Each of the two laser diodes in our engraving head needs a carrier that leads its heat away and keeps its lens on axis. We need 6,000 a year.

The carrier is glued into a blind seat in an aluminium heat sink, 11 mm in diameter and 13 mm deep. Measure from the seat's floor, where the light leaves through a 4.5 mm hole. The diode's flange, 9 mm across and 1.5 mm thick, ends level with the sink's face at 13 mm. Its can, 6.4 mm across, reaches down to 7.5 mm. A collimating lens, 7 mm in diameter, lies between about 1.5 and 4.5 mm. It is slid along the axis with the diode lit, until the beam is parallel, and then glued. Each diode gives off 8 W of heat for hours on end.

Heat decides the material. It enters at the flange and runs down a tube wall of about 55 mm². Over half the length, 6.5 mm, 8 W costs about 2.4 K in copper and more than 5 K in aluminium. The part is therefore turned from copper and left bare.

It is 13 mm long, to fill the seat, and 10.96 mm in diameter. The glue film is then only 0.02 mm thick all round.

The diode presses into a seat of 8.985 mm, 0.015 mm under its flange. That is light enough not to strain the can. It may not grip the smallest cans, so each diode goes in with thermal epoxy, which holds those too. It stops on a shoulder 1.5 mm deep, which also takes the heat.

One bore of 7.06 mm runs through the rest. It clears the can and lets the lens slide with 0.06 mm of play while it is focused. Seat and bore are cut in one chucking, so diode and lens share an axis. Small chamfers lead both in.

CAD program (CadQuery, mm):

```python
"""Diode holder."""

import cadquery as cq

LEAD_IN = 0.3
HOLDER_D, HOLDER_L, HOLDER_BORE, DIODE_D, DIODE_FLANGE = 11, 13, 7, 9, 1.5  # 9 mm diode can
HOLDER_PLAY = 0.04
DIODE_PRESS = 0.015
LENS_PLAY = 0.06


def turned(*points):
    """Revolves an outline of (radius, z) about z."""
    return cq.Workplane("XZ").polyline(points).close().revolve(360, (0, 0), (0, 1))


r, bore, seat = (HOLDER_D - HOLDER_PLAY) / 2, (HOLDER_BORE + LENS_PLAY) / 2, (DIODE_D - DIODE_PRESS) / 2

result = turned(
    (bore + LEAD_IN, 0),
    (r - 0.4, 0),
    (r, 0.4),
    (r, HOLDER_L),
    (seat + LEAD_IN, HOLDER_L),
    (seat, HOLDER_L - LEAD_IN),
    (seat, HOLDER_L - DIODE_FLANGE),
    (bore, HOLDER_L - DIODE_FLANGE),
    (bore, LEAD_IN),
)
```
